Pan guides in a refrigerated cabinet hook into an upright near the front, on a side wall: the flank of a mullion, which ends 58 mm deep. Depths count from the cabinet's front face, heights from the midpoint between the wall's two fixing points, which lie 44 mm deep and 360 mm apart and take 4.2 mm tapping screws.

Each guide ends in a T-head of 1.5 mm sheet: 19 mm high, on a neck 9 mm high. The head reaches 7 mm in behind the hooking face, which must stand 10 mm off the wall. The head enters, moves 10 mm back to a depth of 73.5 mm, then drops 10 mm to lock. Seated guides are centred at -10 mm, with three more positions above and three below, in 50 mm steps. A shelf drawn out by 265 mm presses down with 115 N. The uprights come out for washing, must fit either hand, and number 4,500 a year.

The hooking face has to stand clear of the wall, so I fold a Z from 1.2 mm stainless 304. An 18 mm foot lies on the wall, and a 30 mm face stands 10 mm off it. The head reaches 7 mm in, so its tip stays 3 mm short of the wall's plane.

Each of the seven positions has a keyhole. Its opening, 14 x 21 mm, lets the 19 mm head in and gives it room to move back. At the rear edge a slit 3 mm wide runs 4 mm further down. The neck drops into it and can't slide forward, while the lower part of the head catches behind the face. Under 115 N, the neck presses on 1.5 x 1.2 mm of edge, about 64 MPa.

The slit runs up as far as it runs down, so the piece can be turned over for the other hand. It is 400 mm long, laser-cut and folded, with two 4.8 mm screw holes in the foot.

The model, in FreeCAD:

```python
"""Near upright. y = 0 lies 54 mm behind the cabinet's front face, and z = 0 midway between the two fixing points."""

import FreeCAD as App
import Part
from FreeCAD import Vector

CLEAR = 4.8
GUIDE_IN = 9
HEAD_H = 19
NECK_H = 9
KEY_W = 3
KEY_Y = 19.5
DROP = 10
UPRIGHT_T = 1.2
UPRIGHT_H = 400
UPRIGHT_FOOT = 18
UPRIGHT_FACE = 30
SLOT_PITCH = 50
SLOTS = 7
NEAR = 10
FIX_SPAN = 360


def upright_edges(part, *points):
    """The edges along z whose midpoints lie at the given (x, y), at z = 0."""
    return [
        edge for edge in part.Edges
        if any(edge.CenterOfMass.distanceToPoint(Vector(x, y, 0)) < 0.001 for x, y in points)
    ]


def upright(stand_off, *windows):
    """A Z section on the wall x = 0, which turns over for the other hand. Each window is (y, width, height), at every level."""
    t = UPRIGHT_T
    outline = [
        (t, -UPRIGHT_FOOT), (t, 0), (stand_off, 0), (stand_off, UPRIGHT_FACE),
        (stand_off - t, UPRIGHT_FACE), (stand_off - t, t), (0, t), (0, -UPRIGHT_FOOT),
    ]
    section = Part.makePolygon([Vector(x, y, -UPRIGHT_H / 2) for x, y in outline + outline[:1]])
    part = Part.Face(section).extrude(Vector(0, 0, UPRIGHT_H))
    part = part.makeFillet(2 * t, upright_edges(part, (0, t), (stand_off, 0)))
    part = part.makeFillet(t, upright_edges(part, (t, 0), (stand_off - t, t)))

    cuts = []
    for y, width, height in windows:
        for i in range(SLOTS):
            z = (i - (SLOTS - 1) / 2) * SLOT_PITCH
            cuts.append(Part.makeBox(t, width, height, Vector(stand_off - t, y - width / 2, z - height / 2)))
    for z in (-FIX_SPAN / 2, FIX_SPAN / 2):
        cuts.append(Part.makeCylinder(CLEAR / 2, t, Vector(0, -10, z), Vector(1, 0, 0)))
    return part.cut(cuts).removeSplitter()


GUIDE_SLIDE = GUIDE_IN + 1  # a guide is lifted at the front, and drawn so far forward, to take it out
KEYHOLE = [(KEY_Y, KEY_W, NECK_H + 2 * DROP), (KEY_Y - GUIDE_SLIDE / 2 - 0.5, GUIDE_SLIDE + KEY_W + 1, HEAD_H + 2)]

result = upright(NEAR, *KEYHOLE)
Part.show(result)
```
